An ultrasonic ranger has to look ahead and slightly down from the nose of a small indoor robot. Its board is 45 x 20 x 1.6 mm, weighs 8.5 g with its cans, and has 2 mm holes on a 41 x 16.5 mm rectangle. The board's front face is to stand 19 mm ahead of the nose wall, centred 7 mm above the wall's lower edge and dipped 10 degrees. Parts project from its back, none of them more than 14 mm to either side of its middle, and four plugs rise behind its top edge. The wall is flat for 11 mm of height, with M3 inserts 5 mm above the lower edge, 11 mm to each side of the middle. A moving rod passes 27 mm to the right of the middle. Expect dust and occasional knocks. Yearly need: one.

Only the two short ends of the board's back are free of components and plugs, so I support it there and leave everything between open.

Two arms, each 4.6 mm thick, reach forward from a 2.4 mm back wall. Their front ends are cut at the 10 degree dip, so the board needs no adjustment. Overall width is 45.6 mm, which leaves 4.2 mm to the rod. A short hood behind the plugs ties the arms together; the space below it and in front is open for the plugs and a screwdriver.

I print it solid in ABS, lying on the face that meets the hull, so that face comes out flat. At each corner a pad gives a small tapping screw 6 mm of depth. Its 1.3 mm pilot is drilled after printing, because a printed hole that small is unreliable. The backs of the two upper pads overhang the arms by 4.4 mm as the part lies on the printer, so they need support. Two 3.4 mm holes take the M3 screws into the nose.

The model, in build123d:

```python
"""Ranger holder.

Forward is -x and right is +y. The nose wall's front face is at x = -132, its lower edge at z = 23.
"""

import math
from build123d import *

LEFT, RIGHT = SIDES = (-1, 1)
HANG = (Align.CENTER, Align.CENTER, Align.MAX)
NOSE_X = -132
WALL = 2.4
CLEAR_M3 = 3.4
RANGER, RANGER_DIP = (-151, 30), 10
RANGER_H = 20
RANGER_HOLES = [(u * 20.5, v * 8.25) for u in (-1, 1) for v in (-1, 1)]
RANGER_PILOT = 1.3
RANGER_PILOT_L = 6
HOLDER_Z, HOLDER_ARM_T, HOLDER_HOOD_L = (23, 33.5), 4.6, 11
HOLDER_SCREWS = [(side * 11, 28) for side in SIDES]  # y, z
PCB_T = 1.6


def polar(centre, radius, angle):
    return centre[0] + radius * math.cos(math.radians(angle)), centre[1] + radius * math.sin(math.radians(angle))


def bearing(a, b):
    return math.degrees(math.atan2(b[1] - a[1], b[0] - a[0]))


def lengthwise(x, point, way=1):
    """A place at (y, z) on a cross wall, its z axis pointing along x."""
    return Plane((x, *point), x_dir=(0, 0, -1), z_dir=(way, 0, 0)).location


RANGER_PLACE = Pos(RANGER[0], 0, RANGER[1]) * Rot(0, -RANGER_DIP, 0) * Plane(x_dir=(0, -1, 0), z_dir=(-1, 0, 0), origin=(0, 0, 0)).location

half_w, back = RANGER_HOLES[-1][0] + HOLDER_ARM_T / 2, NOSE_X - WALL
low, high = [(place.X, place.Z) for place in ((RANGER_PLACE * Pos(0, way * (RANGER_H / 2 + 0.5), -PCB_T)).position for way in (-1, 1))]
shoulder = (NOSE_X - 0.5, HOLDER_Z[1])
with BuildPart() as holder:
    with BuildSketch(Plane.XZ):
        Polygon((NOSE_X, HOLDER_Z[0]), (NOSE_X, HOLDER_Z[1]), shoulder, high, low, align=None)
    extrude(amount=half_w, both=True)
    with BuildSketch(Plane.XZ):  # open below and toward the ranger, under a hood
        hood_end = polar(shoulder, HOLDER_HOOD_L, bearing(shoulder, high))
        Polygon((back, 0), (back, HOLDER_Z[1] - 1.2), (hood_end[0], hood_end[1] - 1.8),
                (hood_end[0], 2 * HOLDER_Z[1]), (high[0] - 1, 2 * HOLDER_Z[1]), (high[0] - 1, 0), align=None)
    extrude(amount=half_w - HOLDER_ARM_T, both=True, mode=Mode.SUBTRACT)
    with Locations(*[RANGER_PLACE * Pos(u, v, -PCB_T) for u, v in RANGER_HOLES]):
        Box(HOLDER_ARM_T, RANGER_H + 1 - 2 * RANGER_HOLES[-1][1], RANGER_PILOT_L + 1.5, align=HANG)
        Cylinder(RANGER_PILOT / 2, RANGER_PILOT_L, align=HANG, mode=Mode.SUBTRACT)
    with Locations(*[lengthwise(NOSE_X, hole) for hole in HOLDER_SCREWS]):
        Cylinder(CLEAR_M3 / 2, WALL, align=HANG, mode=Mode.SUBTRACT)

result = holder.part
```
